A compact geared drive for robot elbows and ankles needs a body that lines up its parts; at eight a robot, 240 a year. Its front face is z = 0, and the parts follow behind it on one axis. An output bearing, 41 × 8 mm, starts at 1 mm and is held by a lock ring M45 × 1. In front of it, a 36 mm output flange turns in the body's opening. A ring gear of 48 mm lies from 12 to 21.8 mm, with a 1.2 mm shield of the same diameter behind it. The stator, 50 × 14 mm, starts at 28 mm with its winding 4 mm longer each way. An end shield with a 50 mm spigot closes the back at 50 mm, with three M2 screws on a 54 mm circle. The drive is bolted to a plate with a 41 mm bore and four M3 screws on a 50 mm circle, and gives 28.5 N m at peak. The outside may be 60 mm across, and weight counts.

Gears, motor and bearing only run well if their seats share one axis. I let the bores grow toward the back: 41 mm for the bearing, the M45 thread, 48 for the gear, 50 for the stator. Then one chucking cuts them all, and each part goes in from behind, the bearing, gear and stator each against its own shoulder.

In front a pilot stands 1.5 mm proud, to centre the drive in its plate. The outside is 58 mm only where screws need metal. Between, it is turned down to a wall of about 1.3 mm. The peak torque shears that wall with only 28,500 / (2π × 24.65² × 1.3) = 5.7 MPa, so 6061 is strong enough.

At the back a full collar would carry just three M2 screws, so it is milled down to three lugs. Eight 5 mm holes lighten the front face between the mounting screws.

CAD program (build123d, mm):

```python
"""Housing S."""

import math
from dataclasses import dataclass
from build123d import *

CUT = Mode.SUBTRACT
BOTH = (-1, 1)


def polar(radius, angle):
    return radius * math.cos(math.radians(angle)), radius * math.sin(math.radians(angle))


def bolt_circle(pcd, count, start=0, z=0):
    return [Pos(*polar(pcd / 2, start + 360 * k / count), z) for k in range(count)]


PITCH = {2: 0.4, 2.5: 0.45, 3: 0.5, 4: 0.7, 5: 0.8, 6: 1, 8: 1.25, 16: 1}
LEAD_IN = 0.4
SLIP = 0.04
SEAT = 0.02
BOND = 0.05


@dataclass(frozen=True)
class Size:
    """A joint module. Its axis is z, the housing's face is z = 0, the output looks up, and the cables leave toward +x."""
    name: str
    od: float
    bearing: tuple  # output bearing: bore, outside, width; the housing's pilot has its outside diameter
    m: float  # screws of both bolt circles
    mount: tuple  # the housing's bolt circle and count
    output: tuple  # the flange's bolt circle and count
    flange: float
    pilot: float
    plate: float  # thickness of the plate that carries it
    out: float  # height of the flange's face
    waist: float = 0
    face: float = 0  # the housing's front wall
    under: float = 0  # underside of the flange's head
    hexagon: float = 0  # the carrier's stub
    teeth: tuple = ()  # face width of each planet stage, the output stage first
    motor: tuple = ()  # stator outside, stack, end winding, stator bore, rotor bore, bare rim
    torque: tuple = ()  # the motor's rated and peak N m
    cover_m: float = 0
    centre_m: float = 0  # the screw that draws flange and carrier onto the bearing's inner ring
    lock: float = 0  # thread of the ring that clamps the outer ring
    pinned: bool = False  # a dowel on the bolt circle clocks the housing on its plate

    case = property(lambda s: s.name + " long" * (len(s.teeth) > 2))
    gear = property(lambda s: LOCK_ROOM + sum(s.teeth) + CARRIER_PLATE * (len(s.teeth) - 1) + GEAR_PLAY)
    nose = property(lambda s: -s.face - s.gear)
    lock_end = property(lambda s: 0.3 - s.face)
    stub = property(lambda s: s.face + s.out - FLANGE_WEB - 0.5)
    stack_top = property(lambda s: s.nose - FRONT_WALL - COIL_GAP - s.motor[2])
    stack_end = property(lambda s: s.stack_top - s.motor[1])
    end = property(lambda s: s.stack_end - 8)
    collar = property(lambda s: COVER_LUG + RAMP * (s.od - s.waist))
    ring = property(lambda s: s.motor[0] - 2)
    pitch = property(lambda s: s.ring - 5)
    mount_spots = property(lambda s: bolt_circle(*s.mount, 180 / s.mount[1]))
    pin_spots = property(lambda s: [Pos(-s.mount[0] / 2, 0)] * s.pinned)
    output_spots = property(lambda s: bolt_circle(*s.output, 0, s.out))
    dowel_spot = property(lambda s: Pos(*polar(s.output[0] / 2, 180 / s.output[1]), s.out))
    cover_spots = property(lambda s: bolt_circle((s.od + s.motor[0]) / 2, 3, 60, s.end))


SMALL = Size("S", 58, (25, 41, 8), 3, (50, 4), (30, 6), 36, 18, 6, 7, 52.6, 9, -0.5, 15, (5, 3), (50, 14, 4, 35, 26, 1.6), (0.42, 1.2), 2, 5, 45)
MEDIUM = Size("M", 80, (30, 55, 10), 4, (68, 6), (40, 6), 50, 28, 7, 9, 73, 12, 2, 21, (6, 4), (70, 18, 5, 51, 40, 2), (1.25, 3.5), 2.5, 6, 60)
CARRIER_PLATE = 1.5
GEAR_PLAY = 0.3
FRONT_WALL, COIL_GAP = 1.2, 1  # the front shield, and its gap to the potted winding
LOCK_ROOM = 3
LOCK_PITCH = 1
FLANGE_WEB = 3
DOWEL = (3, 6)
COVER_LUG, RAMP = 7, 0.75  # the housing's length round the cover's screws; its ramps' length to their step in diameter


def outline(points):
    """A sketch through corners (x, y), or (x, y, radius) where they are rounded."""
    stops = []
    for before, here, after in zip(points[-1:] + points[:-1], points, points[1:] + points[:1]):
        p = Vector(here[:2])
        a, b = (Vector(before[:2]) - p).normalized(), (Vector(after[:2]) - p).normalized()
        if len(here) < 3:
            stops.append([p])
            continue
        half = math.acos(a.dot(b)) / 2
        leg = here[2] / math.tan(half)
        stops.append([p + a * leg, p + (a + b).normalized() * (here[2] / math.sin(half) - here[2]), p + b * leg])
    return closed(stops)


def closed(stops):
    edges = []
    for here, after in zip(stops, stops[1:] + stops[:1]):
        edges += [Edge.make_three_point_arc(*here)] if len(here) == 3 else []
        edges += [Edge.make_line(here[-1], after[0])] if (here[-1] - after[0]).length > 1e-6 else []
    face = Face(Wire(edges))
    return face if face.normal_at().Z > 0 else -face


def blended(faces, radius):
    """Sketches joined into one, with a cutter's radius in the corners between them."""
    face = faces[0].fuse(*faces[1:]).clean().faces()[0]
    face = Face(face.outer_wire().offset_2d(radius).offset_2d(-radius))
    return face if face.normal_at().Z > 0 else -face


def disc(d, x=0, y=0):
    return Pos(x, y) * Face(Wire.make_circle(d / 2))


def along_z(faces, z0, z1, mode=Mode.ADD, at=Location()):
    """Extrudes sketches between two heights, at one place or several."""
    faces, places = faces if isinstance(faces, list) else [faces], at if isinstance(at, list) else [at]
    return extrude([place * Pos(0, 0, min(z0, z1)) * face for place in places for face in faces], abs(z1 - z0), mode=mode, clean=False)


def turned(points, mode=Mode.ADD):
    """Revolves a profile of (diameter, z) about z; a third number chamfers that corner."""
    corners, profile = [Vector(p[0] / 2, p[1]) for p in points], []
    for k, (p, here) in enumerate(zip(points, corners)):
        profile += [here + (q - here).normalized() * p[2] for q in (corners[k - 1], corners[(k + 1) % len(corners)])] if len(p) > 2 else [here]
    return revolve(Plane.XZ * outline([(p.X, p.Y) for p in profile]), Axis.Z, mode=mode)


def posts(spots, d, z0, z1):
    return [place * Pos(0, 0, min(z0, z1)) * Solid.make_cylinder(d / 2, abs(z1 - z0)) for place in spots]


def holes(spots, d, z0, z1):
    add(posts(spots, d, z0, z1), mode=CUT)


def tapped(spots, m, screwed):
    """Blind threads for screws that go in so far: tapped 2 pitches, and drilled 4 pitches deeper."""
    holes(spots, m, 0, -screwed - 2 * PITCH[m])
    holes(spots, m - PITCH[m], 0, -screwed - 4 * PITCH[m])


def housing_blank(s):
    """As turned. Bearing, lock ring, ring gear, front shield and stator go in from the back. Bearing, ring gear and stator each stop at a shoulder; the lock ring clamps the bearing, and the front shield lies on the ring gear."""
    _, seat, width = s.bearing
    tight, gears, run_out = seat - 2 * SEAT, -s.face - LOCK_ROOM, s.lock_end + 1.5 * LOCK_PITCH
    stator, neck = s.motor[0] + BOND, s.waist - s.motor[0] + s.ring
    with BuildPart() as blank:
        turned([(seat - 4, 1.5), (seat - SLIP, 1.5, LEAD_IN), (seat - SLIP, 0), (s.od, 0, LEAD_IN), (s.od, 4 - s.face), (neck, 4 - s.face - RAMP * (s.od - neck)),
                (neck, s.stack_top + 3), (s.waist, s.stack_top + 1.5), (s.waist, s.end + s.collar), (s.od, s.end + COVER_LUG), (s.od, s.end, 0.3),
                (stator, s.end, 0.3), (stator, s.stack_top), (s.ring, s.stack_top, 0.3), (s.ring, gears), (s.lock, gears), (s.lock, s.lock_end),
                (s.lock - LOCK_PITCH, s.lock_end), (s.lock - LOCK_PITCH, run_out), (tight, run_out, LEAD_IN), (tight, width - s.face), (seat - 4, width - s.face)])
    return blank.part


s = SMALL

seat = s.bearing[1]
with BuildPart() as housing:
    add(housing_blank(s))
    tapped(s.mount_spots, s.m, s.out - 2)
    if s.pinned:
        holes(s.pin_spots, DOWEL[0] - 0.02, 0, -DOWEL[1] / 2 - 1.5)
    else:
        holes([Rot(0, 0, k * 120 / s.mount[1]) * at for at in bolt_circle((s.od + seat) / 2, s.mount[1], 180 / s.mount[1]) for k in BOTH], round((s.od - seat) / 2 - 3.6), 0, 3 - s.face)  # lightening
    if s is not MEDIUM:  # the rear collar is milled down to three lugs
        lugs = blended([disc(s.waist + 0.4), *(disc(8, at.position.X, at.position.Y) for at in s.cover_spots)], 8.5)
        along_z((disc(s.od + 10) - lugs).face(), s.end, s.end + s.collar, CUT)
    tapped([place * Rot(180, 0, 0) for place in s.cover_spots], s.cover_m, 5)

result = housing.part
```
